Each side of a tilting conveyor bed has an outer rail. It carries the tilt pivot, the return roller's end and the belt tensioner's anchor. Two per rover, mirrored.

From the tilt axis, u forward, w up:
- Spacers join it to the bed with M3 screws at (-55, 5.8), (14, 4.8), (205, 5.8) and (2.5, 23).
- A side plate lies on its outer face, screwed at (-21, -5.5) too.
- The pivot's M3 screw enters from outside at (0, 0); its inner end cannot be reached after assembly. Load 25 N.
- The return roller's bush, 7.03 outside, passes through at (232.6, -6). A separate bearer holds it, and it must shift 2 mm each way along u to tension the chain.
- The anchor, a block spanning u 86 to 102 and w 8 to 20.7, sits on the inner face with M2 screws at (90, 16.5) and (98, 16.5).

All of these points lie in one plane, so the rail is a flat strip of 1.52 mm 5052, cut by laser. Being flat, it turns over to serve the other side.

The strip is 12.5 high for much of its length and 15.5 from u 30 to the anchor, and grows further where something is fastened. An ear rises to w 28 for the screw at 23. A tab rises to 21.2 behind the anchor. A foot drops to -12 round the side plate's screw and the pivot, and the front end drops as far for the roller.

The pivot hole is 4.3 mm, for a clinch nut pressed in from the inside, because no spanner gets there later. The sheet is thick enough to hold one. The nut's shank measures up to 4.22 mm and needs a hole of 4.25 to 4.33 mm, so a 4.2 mm hole would be 0.05 mm too small.

The roller's slot is 7.2 wide with 4 mm between its end centres, so the bush slides 2 mm each way. The strip ends at u 240.6, which leaves 2.4 mm of metal below and ahead of the slot.

The part in FreeCAD (millimetres):

```python
"""Guide rail."""

import FreeCAD as App
import Part
from FreeCAD import Vector
import math

SHEET = 1.52
CLEAR = {2: 2.2, 3: 3.2}
BUSH_SEAT = 7
CLINCH_HOLE = 4.3  # for a self-clinching nut M3, which needs 4.25 to 4.33
PAN_U = (-62, 254)
RETURN = (232.6, -6)
CHAIN_TAKE_UP, BEARER_RIM = 2, 6  # the return roller's bushes slide so far each way to tension the chain
ANCHOR_U, ANCHOR_W, ANCHOR = 86, 8, (16, 12.7, 6.35)
ANCHOR_SCREWS = [(90, 16.5), (98, 16.5)]
SIDE_FRONT = 10
SIDE_STEP = 29
PAN_BOLTS, EAR_BOLT, PLATE_BOLT = [(-55, 5.8), (14, 4.8), (205, 5.8)], (2.5, 23), (-21, -5.5)


def outline(points, radius=1.5):
    """A polygon with rounded corners."""
    points = [Vector(x, y, 0) for x, y in points]
    arcs = []
    for i, corner in enumerate(points):
        back = (points[i - 1] - corner).normalize()
        ahead = (points[(i + 1) % len(points)] - corner).normalize()
        half = back.getAngle(ahead) / 2
        setback = radius / math.tan(half)
        middle = corner + (back + ahead).normalize() * (radius / math.sin(half) - radius)
        arcs.append(Part.Arc(corner + back * setback, middle, corner + ahead * setback))
    edges = []
    for i, arc in enumerate(arcs):
        following = arcs[(i + 1) % len(arcs)]
        edges += [arc.toShape(), Part.LineSegment(arc.EndPoint, following.StartPoint).toShape()]
    return Part.Face(Part.Wire(edges))


def slot(center, separation, width):
    """A slot along x."""
    x, y = center
    h, r = separation / 2, width / 2
    a, b = Vector(x - h, y - r, 0), Vector(x + h, y - r, 0)
    c, d = Vector(x + h, y + r, 0), Vector(x - h, y + r, 0)
    return Part.Face(Part.Wire([
        Part.LineSegment(a, b).toShape(),
        Part.Arc(b, Vector(x + h + r, y, 0), c).toShape(),
        Part.LineSegment(c, d).toShape(),
        Part.Arc(d, Vector(x - h - r, y, 0), a).toShape(),
    ]))


def holes(d, points):
    """Cutters for through holes in the sheet."""
    return [Part.makeCylinder(d / 2, SHEET + 2, Vector(x, y, -1)) for x, y in points]


EAR = [(EAR_BOLT[0] + 5.5, SIDE_STEP - 1), (EAR_BOLT[0] - 5.5, SIDE_STEP - 1)]

top, tab, end = 12.5, ANCHOR_W + ANCHOR[1] + 0.5, RETURN[0] + CHAIN_TAKE_UP + BEARER_RIM
tab_u = (ANCHOR_U - 5, ANCHOR_U + ANCHOR[0])
corners = [(PAN_U[0], 0), (-34, 0), (-27, -12), (SIDE_FRONT - 2, -12), (SIDE_FRONT + 2, 0), (RETURN[0] - 18, 0), (RETURN[0] - 8, RETURN[1] - BEARER_RIM), (end, RETURN[1] - BEARER_RIM),
           (end, 4), (RETURN[0] - 8, top), (tab_u[1], top), (tab_u[1], tab), (tab_u[0], tab), (tab_u[0], top + 3), (30, top + 3), (30, top),
           (EAR[0][0], top), *EAR, (EAR[1][0], top), (PAN_U[0], top)]

rail = outline(corners, 1).extrude(Vector(0, 0, SHEET))
cutters = holes(CLEAR[3], [*PAN_BOLTS, EAR_BOLT, PLATE_BOLT])
cutters += holes(CLINCH_HOLE, [(0, 0)])
cutters += holes(CLEAR[2], ANCHOR_SCREWS)
bush_slot = slot(RETURN, 2 * CHAIN_TAKE_UP, BUSH_SEAT + 0.2)
bush_slot.translate(Vector(0, 0, -1))
cutters.append(bush_slot.extrude(Vector(0, 0, SHEET + 2)))

result = rail.cut(cutters)
Part.show(result)
```
